A crossbeam hangs in a press window and stands at each end on a console. This piece is the rear part of that standing foot, at right angles to the beam's end plate.

Datum: middle of the outer face, at the beam's mid-height; y runs toward the end plate, z up.

- The console's top is at z = −245. Three M16 bolts come up through it at y = −100, 0 and 100, 12.5 mm inside the outer face. They may enter 32 mm.
- The end plate's inner face is at y = 185. It stands from z = −245 to 715, and its rear edge is flush with the outer face.
- A post, 60 mm wide and 960 mm high, is joined to the inner face from y = −175 to −115.
- Drive forces tip the beam: 10 kN up or down at the console.
- Indoors, oil mist. 24 a year.

The foot must hold 10 kN in either direction through three bolts that enter from below, so the threads have to sit in the plate's lower edge. That sets the thickness. In 25 mm plate an M16 thread keeps 4.5 mm of wall on each side; in 20 mm it would keep only 2. The load itself is small: 3.3 kN a bolt, and about 1 MPa over the 370 × 25 section.

The threads are 32 mm deep, twice their diameter, with the tap drill going 6 mm further.

The plate is 370 mm wide, from the end plate to 10 mm past the post, which leaves a ledge for the post's weld. It is 960 mm high, like both neighbours, so the welds run their full height.

S355 welds well and is laser-cut to a plain rectangle. Only the three edge holes need drilling and tapping.

The part in CadQuery (millimetres):

```python
"""Return flange."""

import math
import cadquery as cq

PITCH = {5: 0.8, 6: 1, 8: 1.25, 10: 1.5, 12: 1.75, 16: 2}
HEAVY = 25
END_PLATE_Z = (-245, 715)
RETURN_W = 370
CONSOLE_PITCH, CONSOLE_THREAD = 100, 32  # M16 bolts from the press's consoles


def tap(places, size, depth):
    """A blind thread, with the tap drill three pitches deeper."""
    thread = places.circle(size / 2).extrude(depth, combine=False)
    drill = places.circle(round(size - PITCH[size], 1) / 2).extrude(
        depth + math.ceil(3 * PITCH[size]), combine=False
    )
    return thread.union(drill)


bottom = cq.Workplane("XY", origin=(-HEAVY / 2, 0, END_PLATE_Z[0]))

plate = bottom.rect(HEAVY, RETURN_W).extrude(END_PLATE_Z[1] - END_PLATE_Z[0])
result = plate.cut(tap(bottom.rarray(1, CONSOLE_PITCH, 1, 3), 16, CONSOLE_THREAD))
```
